- Closes the rear of a spring cartridge in a tool balancer, so that nobody can reach or release the wound spring.
- Datum: drum axis and the drum's front face; depths run rearward.
- Spring case: 36 mm deep inside, radius 69, with a lobe of radius 8.5 round a pin on radius 66.4. Its flange has radius 84. The strip is 46 wide and needs 47 of room in all.
- Pin: its 6 mm end needs a hold here; spring torque is up to 10.1 N m.
- Joints to the case, with the lobe at 270°: four 3 mm rivets on radius 77 at 60°, 120°, 240° and 300°; four M5 bolts into the drum on radius 79 at 45°, 135°, 225° and 315°.
- Drum: hollow of radius 70.5; round it a recess 11.6 deep for the lobe. Its 25 mm hub stands in the middle, front face at 10.4.
- The balancer is hung from a ladder, so weight counts.
- 20,000 a year, indoors.

The case gives 36 of the 47 mm that the strip needs, so the lid is a dish 11 deep inside. I blank, draw and pierce it from DC01, which takes such a shallow draw well.

- The sheet is 0.6 thick. The pin pulls with 10,100 / 66.4 = 152 N, shared between case and lid. Half of it presses on the hole with 76 / (6 × 0.6) = 21 MPa. With some 25,000 mm² of sheet, each further 0.1 mm would add about 20 g.
- The dish follows the case's outline, lobe included, so the pin has the same room at both ends.
- Outside it has radius 69.6 and goes 11.0 deep. That leaves 0.9 beside it in the drum's hollow and 0.6 under the lobe.
- The flange lies between case and drum, and the M5 bolts clamp all three. The rivets keep the cartridge shut when it is off the drum.
- The middle hole is 31.5 across and clears the hub by 3.2.
- Both draw radii are 3 mm, five thicknesses, so that the sheet does not tear.

CAD program (CadQuery, mm):

```python
"""Case lid. z runs rearward from the flange's face on the case, which lies 0.6 in front of the drum's front face."""

from math import asin, cos, degrees, pi, radians, sin
import cadquery as cq


def polar(r, angle):
    return r * cos(radians(angle)), r * sin(radians(angle))


M5_CLEAR = 5.5
DRUM_R = 84
CASE_BOLT_R = 79
CASE_BOLT_ANGLES = (45, 135, 225, 315)
ARBOR_R = 14.75
END_HOOK_R = 5.4
COIL_STEPS = [0] + [1.6] * 4 + [1.15] * 22 + [0.7] * 19  # growth of the radius at each half turn
COIL_RADII = [ARBOR_R + 0.55 + sum(COIL_STEPS[:k + 1]) for k in range(len(COIL_STEPS))]
SPRING_PIN_R = COIL_RADII[0] + 2 * sum(COIL_STEPS[1::2]) + END_HOOK_R
SPRING_PIN_END_D = 6
CASE_R = 69
LID_T = 0.6
LID_DEPTH = 11
PUNCH_R = 3
DIE_R = 3
LOBE_R = 8.5
CASE_RIVET_D, CASE_RIVET_R, CASE_RIVET_ANGLES = 3, 77, (60, 120, 240, 300)
CASE_HOLE = 2 * ARBOR_R + 2


def cup_form(depth, t, grow):
    """The inside of the drawn case or lid (grow = 0) or its outside (grow = t), on a plate."""
    lean = degrees(asin((CASE_R - LOBE_R) / SPRING_PIN_R))
    drum_r = CASE_R + grow
    lobe_r = LOBE_R + grow
    lobe_x, lobe_y = polar(lobe_r, -lean)
    form = (
        cq.Workplane("XY")
        .moveTo(*polar(drum_r, -lean))
        .threePointArc((0, drum_r), polar(drum_r, 180 + lean))
        .lineTo(-lobe_x, lobe_y - SPRING_PIN_R)
        .threePointArc((0, -SPRING_PIN_R - lobe_r), (lobe_x, lobe_y - SPRING_PIN_R))
        .close()
        .extrude(depth + grow)
        .faces(">Z").edges().fillet(PUNCH_R + grow)
    )
    plate = cq.Workplane("XY", origin=(0, 0, grow)).circle(DRUM_R + 40).extrude(-10)
    return (
        form.union(plate)
        .edges()
        .filter(lambda e: abs(e.Center().z - grow) < 0.01 and e.Length() < 2 * pi * DRUM_R)
        .fillet(DIE_R + t - grow)
    )


def cartridge_holes():
    """Diameter and place of the holes that case and lid share."""
    return [(CASE_HOLE, (0, 0)), (SPRING_PIN_END_D + 0.3, (0, -SPRING_PIN_R)), *[(M5_CLEAR, polar(CASE_BOLT_R, a)) for a in CASE_BOLT_ANGLES],
            *[(CASE_RIVET_D + 0.2, polar(CASE_RIVET_R, a)) for a in CASE_RIVET_ANGLES]]


depth = LID_DEPTH
t = LID_T

cup = (
    cup_form(depth, t, t)
    .cut(cup_form(depth, t, 0))
    .intersect(cq.Workplane("XY").circle(DRUM_R).extrude(2 * depth))
)
for d, place in cartridge_holes():
    cup = cup.cut(cq.Workplane("XY").center(*place).circle(d / 2).extrude(2 * depth, both=True))

result = cup
```
